- Inside a robot's hollow sheet-steel columns, this part gives the screws of trays and covers something to hold in.
- It stands on the back of the column's visible panel, 1.5 mm steel, which must show no fixing outside. The removable cover lies 21 mm away from that panel's inner face and is 1.5 mm thick.
- M5 x 12 screws come in through the cover. At the trays they also pass a 3 mm tray rim that lies on the cover.
- Worst load: 10 kg in a tray's corner, which puts 250 N across one screw.
- Cables run past it, and the column is powder coated with it in place.
- 14 in each robot, 4,200 a year.

A 21 mm gap with a screw on one side only asks for a blind threaded spacer. I turn it from 10 mm S235 bar, which welds well to the panel: drilled, tapped and parted off in one clamping, a fast job for 4,200 a year.

The length is the gap itself, so a tightened screw pulls cover and rim against solid steel and doesn't dent the sheet.

The M5 thread is 12.5 mm deep. At a tray the screw enters by 12 - 4.5 = 7.5 mm, one and a half diameters. Where it holds the cover alone it enters by 10.5 mm and still doesn't reach the end. The drill's point stops almost 5 mm before the welded end, so that end stays solid.

There the 250 N act over 24 mm if the cover supports nothing: 6 N m on 98 mm³, or 61 MPa, which the boss bears easily. The 1.5 mm panel doesn't: round a 10 mm boss, 6 N m bend it to about 3 x 6,000 / (π x 5 x 1.5²) = 510 MPa, far past its yield. So the cover has to help. Clamped between rim and boss, it passes most of the load on to the other bosses that it is screwed to. The 100 N in the tray's corner and their twist of 20 N m, spread over the cover's six bosses, leave at most 30 N or so on this one. Over 21.75 mm, up to the cover's middle, these make 0.65 N m, and the 250 N add 0.56 N m over the 2.25 mm from there to the rim's middle. So the moment at the panel falls to about 1.2 N m, and the panel's stress to about 100 MPa, which it bears. A tray must therefore never be loaded with the cover left out or its screws loose. A 0.5 mm chamfer breaks the edge under the cover.

The model, in build123d:

```python
"""Column boss."""

import math
from build123d import *

SHEET = 1.5
PITCH = {3: 0.5, 4: 0.7, 5: 0.8, 6: 1, 8: 1.25, 10: 1.5}
COLUMN_DEPTH = 24
COLUMN_ROOM = COLUMN_DEPTH - 2 * SHEET
COLUMN_BOSS_D, COLUMN_BOSS_TAP = 10, 12.5
UP = (Align.CENTER, Align.CENTER, Align.MIN)


def tan(degrees):
    return math.tan(math.radians(degrees))


def rounded_outline(points, radii, plane=Plane.XY):
    """A polygon with a radius, or 0, at each corner."""
    with BuildSketch(plane) as outline:
        Polygon(*points, align=None)
        for point, radius in zip(points, radii):
            if radius:
                fillet(outline.vertices().sort_by_distance(point)[0], radius)
    return outline.sketch


def tapped_hole(d, depth):
    """Half the section of a blind tapped hole that goes in along -z: the thread, then the tap drill with its point."""
    core = (d - PITCH[d]) / 2
    drilled = depth + 3 * PITCH[d]
    return rounded_outline([(0, 0), (d / 2, 0), (d / 2, -depth), (core, -depth), (core, -drilled), (0, -drilled - core / tan(59))], [], Plane.XZ)


# A welded spacer that takes the screws of cover and trays
with BuildPart() as boss:
    Cylinder(COLUMN_BOSS_D / 2, COLUMN_ROOM, align=UP)
    chamfer(boss.edges().sort_by(Axis.Z)[-1], 0.5)
    revolve(Pos(0, 0, COLUMN_ROOM) * tapped_hole(5, COLUMN_BOSS_TAP), mode=Mode.SUBTRACT)

result = boss.part
```
